An eight-rotor aircraft stands on four legs under its body, and its lower motors hang further out, under the arm tips.

All heights are measured down from the face that the leg seats on:
- an M3 screw stands out 7.5 mm; it already clamps the arm, and the leg threads onto it;
- the lower motors' shafts end at 48.5 mm and sag about 1 mm further with their arms; they must still clear the ground by at least 4 mm;
- a rubber foot with a 5.8 mm bore, 6 mm deep, pushes onto the leg's end and adds 4 mm under it.

The loaded craft weighs 84 N and may touch down on one leg first, on a level pad. Legs are replaced with a spanner. The maker needs 2,000 a year.

Ground clearance fixes the length: 64 mm plus the foot's 4 mm, less 48.5, leaves 19.5 mm under the shafts, or about 18.5 once the arms sag. A longer leg would forgive rough ground but weigh more and lever harder on its screw.

For a level craft 50 mm would do, with 4.5 mm left under the sagging shafts. But the shafts are 165 mm further out than the legs, so when one leg lands first, a tilt of 1.6° towards it would already put that arm's shaft on the ground. The brief gives no tilt, so the post allows for 5°: the shaft then drops 165 × sin 5° = 14.4 mm, and 18.5 - 14.4 leaves 4.1 mm, just over the 4 mm needed. Beyond about 6.4° a shaft still touches the ground. The extra 14 mm adds about 1 g to each leg, and the lever from the ground to the screw grows from 54 to 68 mm, so the same sideways push bends the screw a quarter harder.

The post is turned from 6 mm aluminium 6061 and anodised. The full 84 N on one leg gives 84 / 21 mm² = 4 MPa round the thread, so strength in compression isn't the issue. The foot's 5.8 mm bore stretches over the 6 mm end and grips.

The M3 thread is 9 mm deep in an 11 mm drilled hole. The 7.5 mm screw therefore can't bottom before the post's face seats.

Two flats, 5 mm apart and 5 mm high, are milled at the lower end for the spanner. The foot covers them, so they don't show or collect dirt.

CAD program (OpenSCAD, mm):

```openscad
// Landing post. z = 0 is its lower end, which the foot covers; the face that seats, the brief's datum, is at z = 64.

$fn = 96;

M3 = 3;
M3_TAP_DRILL = 2.5;
DRILL_POINT = 0.3; // length of a 118 degree point, in diameters
EDGE = 0.3; // lead-in chamfer
POST_D = 6;
POST_L = 64; // the length keeps the lower shafts off the ground at 5 degrees of tilt
POST_THREAD = 9;
POST_DRILLED = 11;
POST_AF = 5; // spanner flats, which the foot covers
POST_FLAT_L = 5;
eps = 0.01;

// A solid revolved about z, from [diameter, z] points.
module turned(points) {
    rotate_extrude()
        polygon([for (p = points) [p[0] / 2, p[1]]]);
}

// A blind M3 hole that runs up from z = 0.
module tapped_hole(thread_depth, drilled_depth) {
    turned([
        [0, drilled_depth + DRILL_POINT * M3_TAP_DRILL],
        [M3_TAP_DRILL, drilled_depth],
        [M3_TAP_DRILL, thread_depth],
        [M3, thread_depth],
        [M3, -eps],
        [0, -eps]
    ]);
}

difference() {
    turned([
        [0, 0],
        [POST_D - 2 * EDGE, 0],
        [POST_D, EDGE],
        [POST_D, POST_L - EDGE],
        [POST_D - 2 * EDGE, POST_L],
        [0, POST_L]
    ]);

    translate([0, 0, POST_L])
        mirror([0, 0, 1])
            tapped_hole(POST_THREAD, POST_DRILLED);

    for (side = [-1, 1])
        translate([side * (POST_AF + POST_D) / 2, 0, (POST_FLAT_L - eps) / 2])
            cube([POST_D, POST_D, POST_FLAT_L + eps], center = true);
}
```
